Six of these go in every small stepper motor, so 1.8 million a year. Each joins fine coil wire, 0.22 mm over the enamel, to a pad on a thin circuit.

The pin is held in a moulded plastic block. Heights are from the motor's middle plane, x from the shaft axis. The block's end face is at x = 30.8 mm, its top at 1.7 mm and its back at 0.1 mm. The circuit lies against that back, from 0.1 down to -0.1 mm, and ends at x = 30.1 mm. The pad is on its far face. Neighbouring pins are 2.5 mm apart.

The wire has to be wrapped and dip-soldered before the circuit goes in, and the pin is soldered to its pad afterwards. It mustn't pull out of the block or turn in it while the wire is being wrapped.

Brass wire of 0.5 mm bends tightly and, once tinned, solders well, so the pin is just a bent length of wire with no stamping tool or scrap.

The inner end is cranked by 0.7 mm and runs on for 1.2 mm inside the plastic. The crank stops it from turning or pulling out. From there the pin runs along the block with its upper side level with the top at 1.7 mm, passes the end face with 0.35 mm to spare and turns down.

The outer leg does two jobs. It first stands straight, 3.4 mm beyond the block's back, as a post for wrapping and dipping. When the circuit is in place it is folded under, which also slackens the wire. It then lies against the far face at -0.1 mm and overlaps the circuit by 1.9 mm for the solder joint. The bends have a 0.5 mm centreline radius.

CAD program (CadQuery, mm):

```python
"""Terminal pin. Its cranked end is moulded into the block. Its outer leg first stands straight, 3.4 mm proud of the block's back: the post on which the lead is
wrapped and dip-soldered. Once the circuit lies on the block, the post is folded down, which slackens the lead, and soldered on its pad."""

import cadquery as cq

SHEET = 0.8
WALL = 0.8
FLANGE_TAPER = 0.1
FLOOR_Z = SHEET + WALL
TIER_Z = FLOOR_Z + FLANGE_TAPER  # tier and pins stay out of the plane in which the wire is wound
TERMINAL_D = 0.5
TERMINAL_BEND_R = 0.5
TERMINAL_ROOT_X, TERMINAL_LOOP_X, TERMINAL_FOOT_X = 27.6, 31.4, 28.2
TERMINAL_CRANK, TERMINAL_ANCHOR = 0.7, 1.2  # the cranked end that is moulded into the block
FLEX_T = 0.2
BACK_Z = FLEX_T / 2  # the block's back lies on the circuit
TERMINAL_TOP_Z = TIER_Z - TERMINAL_D / 2
TERMINAL_FOOT_Z = -BACK_Z - TERMINAL_D / 2
ANCHOR_X, ANCHOR_Z = TERMINAL_ROOT_X - TERMINAL_CRANK, TERMINAL_TOP_Z - TERMINAL_CRANK
TERMINAL_BRIDGE = [(ANCHOR_X - TERMINAL_ANCHOR, ANCHOR_Z), (ANCHOR_X, ANCHOR_Z), (TERMINAL_ROOT_X, TERMINAL_TOP_Z), (TERMINAL_LOOP_X, TERMINAL_TOP_Z)]
corners = [*TERMINAL_BRIDGE, (TERMINAL_LOOP_X, TERMINAL_FOOT_Z), (TERMINAL_FOOT_X, TERMINAL_FOOT_Z)]

path = cq.Wire.makePolygon([cq.Vector(x, 0, z) for x, z in corners]).fillet(TERMINAL_BEND_R)
pin = (
    cq.Workplane("YZ", origin=(ANCHOR_X - TERMINAL_ANCHOR, 0, ANCHOR_Z))
    .circle(TERMINAL_D / 2)
    .sweep(path)
)

result = pin
```
